A satellite antenna must stand beside and above a drone's hull in flight, and fold down for the case. The hinge axis is the datum, with x outward and z up. The hinge is a 3 mm screw between two ears 27.2 mm apart, and a wave washer on each side of the arm takes up the play. When raised, the arm stops against a level shelf at z = -8.6, just inboard of the hinge, and a 3 mm plunger pin locks it at (-10, -3). The antenna's tray sits on it at z = 79, with M3 screws at x = 53, y = ±7. Antenna and tray together count as 60 g at x = 64, or 1.8 N in a 3 g landing. Folding turns it 137° outward and down. On the way it must pass the shelf's edge, about 5 mm outboard of the hinge, and it comes to rest on lugs at x = 20.7, z = -27. Rain, -20 to 50 °C; 8,000 a year.

The load is tiny: 1.8 N on a 71 mm lever bends the strut to about 2 MPa. What counts is that the antenna doesn't sway, so I make the arm 26 mm wide to fill the ears, and mould it in PA6-GF30.

Its side view follows from the fold. A straight arm from hinge to tray would strike the shelf's edge. So a neck first rises inboard, and the strut starts from there at 45°, with its near face 22 mm from the hinge axis. Turned 137°, that face hangs almost upright and lies on the lugs.

The strut is about 4 mm thick, with thicker sleeves at its two ends. Pockets from both sides leave a 2.6 mm web in the neck, so that it cools evenly. A flat heel meets the shelf and stops the arm as it is raised. The antenna's weight pulls outward and lifts the heel, so the plunger pin holds the arm: 1.8 N x 64 mm / 10.4 mm = 11 N in a landing, which is little for a 3 mm pin.

The mould parts across the hinge. The hinge bore is moulded, widening slightly to both sides. The plunger and tray holes are drilled afterwards, because the plunger's fit decides the play.

The part in CadQuery (millimetres):

```python
"""Outrigger."""

import math
import cadquery as cq

SEAT_DRAFT = 0.55
M3_CLEAR = 3.4


def tan(degrees):
    return math.tan(math.radians(degrees))


def strip(a, b, width):
    """The outline of a straight bar from a to b."""
    side = cq.Vector(a[1] - b[1], b[0] - a[0]).normalized() * (width / 2)
    return [(p[0] + s * side.x, p[1] + s * side.y) for p, s in ((a, -1), (b, -1), (b, 1), (a, 1))]


RIGGER_W = 26
ANTENNA_AT = (64, 90)
TRAY_BOSS = 11
PAD_T = 3
PAD_Z = ANTENNA_AT[1] - TRAY_BOSS
RIGGER = [(-9, -8.6), (-5.8, -8.6), (-3.2, -4.6, 2), (4.6, -4.6, 4.4), (4.6, 2, 4), (1.6, 8.6, 3), (1.6, 15.4, 2), (-7, 24, 1), (45, PAD_Z - PAD_T, 1), (58, PAD_Z - PAD_T),
          (58, PAD_Z), (42, PAD_Z), (-18, 19, 1), (-13.5, 14.5), (-8, 10, 3), (-8.4, 3, 2), (-14, -0.6, 3), (-14, -5.4, 3)]
RIGGER_SLEEVES = [strip((-8.6, 26.2), (-1, 33.8), 5.4), strip((38, 72.8), (42.6, 77.4), 5.4)]  # the thick ends of the strut
LOCK_AT = (-10, -3)
LOCK_D = 3
RIGGER_POCKET = [(-6.4, -3, 0.6), (-3.6, -1.6, 0.8), (-3.6, 3.6, 1.5), (1.3, 4.1, 0.8), (-0.5, 8.1, 5), (-0.5, 13.9, 0.8), (-10.4, 23.2, 0.8), (-14, 18.6, 0.8), (-6, 11.2, 0.8)]
PAD_SCREWS = [(-11, 7), (-11, -7)]


def inset_corners(points, inset):
    """The corners (x, y, radius) of an outline whose sides are moved in, all alike or each by its own amount."""
    count = len(points)
    moves = inset if isinstance(inset, list) else [inset] * count
    spots = [cq.Vector(p[0], p[1]) for p in points]
    hand = math.copysign(1, sum(spots[k - 1].cross(spots[k]).z for k in range(count)))
    corners = []
    for k, spot in enumerate(spots):
        before, after = (spot - spots[k - 1]).normalized(), (spots[(k + 1) % count] - spot).normalized()
        turn = before.cross(after).z
        moved = spot + (after * moves[k - 1] - before * moves[k]) * (hand / turn)
        radius = points[k][2] if len(points[k]) > 2 else 0
        shrink = (moves[k - 1] + moves[k]) / 2 * math.copysign(1, turn * hand)
        corners.append((moved.x, moved.y, radius and max(radius - shrink, min(radius, 0.4))))
    return corners


def sketch(points, height, inset=0):
    """The wire along an outline of (x, z) or (x, z, corner radius), at a height along -y."""
    corners = inset_corners(points, inset)
    spots = [cq.Vector(x, y) for x, y, _ in corners]
    ends = []
    for k, (spot, (_, _, radius)) in enumerate(zip(spots, corners)):
        back, on = (spots[k - 1] - spot).normalized(), (spots[(k + 1) % len(spots)] - spot).normalized()
        half = math.acos(back.dot(on)) / 2
        run = radius / math.tan(half)
        ends.append((spot + back * run, spot + (back + on).normalized() * (radius / math.sin(half) - radius), spot + on * run))
    path = cq.Workplane("XZ", origin=(0, -height, 0)).moveTo(ends[0][0].x, ends[0][0].y)
    for k, (start, middle, end) in enumerate(ends):
        if k:
            path = path.lineTo(start.x, start.y)
        if corners[k][2]:
            path = path.threePointArc((middle.x, middle.y), (end.x, end.y))
    return path.close().val()


def stack(points, levels):
    """An outline lofted through (height, inset) levels."""
    wires = [sketch(points, height, inset) for height, inset in levels]
    return cq.Workplane(obj=cq.Solid.makeLoft(wires, True))


def pad(points, start, end, draft):
    """An outline extruded from start to end, narrowing by the draft."""
    return stack(points, [(start, 0), (end, abs(end - start) * tan(draft))])


def twin(points, half, draft=1, seats=()):
    """An outline extruded both ways from its parting plane; the sides listed as seats get the least draft."""
    lean = [half * tan(SEAT_DRAFT if k in seats else draft) for k in range(len(points))]
    return stack(points, [(-half, lean), (0, 0), (half, lean)])


def rigger_blank():
    half = RIGGER_W / 2
    rigger = twin(RIGGER, half, 0.8, seats=(0, 8, 10))
    for sleeve in RIGGER_SLEEVES:
        rigger = rigger.union(twin(sleeve, half + 0.4, 0.8))
    for s in (1, -1):
        rigger = rigger.cut(pad(RIGGER_POCKET, s * (half + 0.1), s * 1.3, 1))
    bore = (
        cq.Workplane("XY")
        .polyline([(0, -half), (1.68, -half), (1.55, 0), (1.68, half), (0, half)])
        .close()
        .revolve(360, (0, 0, 0), (0, 1, 0))
    )
    return rigger.cut(bore)


blank = rigger_blank()

pad_holes = (
    cq.Workplane("XY", origin=(ANTENNA_AT[0], 0, PAD_Z + 0.6))
    .pushPoints(PAD_SCREWS)
    .circle(M3_CLEAR / 2)
    .extrude(-(PAD_T + 1.5))
)
lock_hole = cq.Workplane("XZ").moveTo(*LOCK_AT).circle((LOCK_D + 0.1) / 2).extrude(RIGGER_W / 2 + 1, both=True)

result = blank.cut(pad_holes).cut(lock_hole)
```
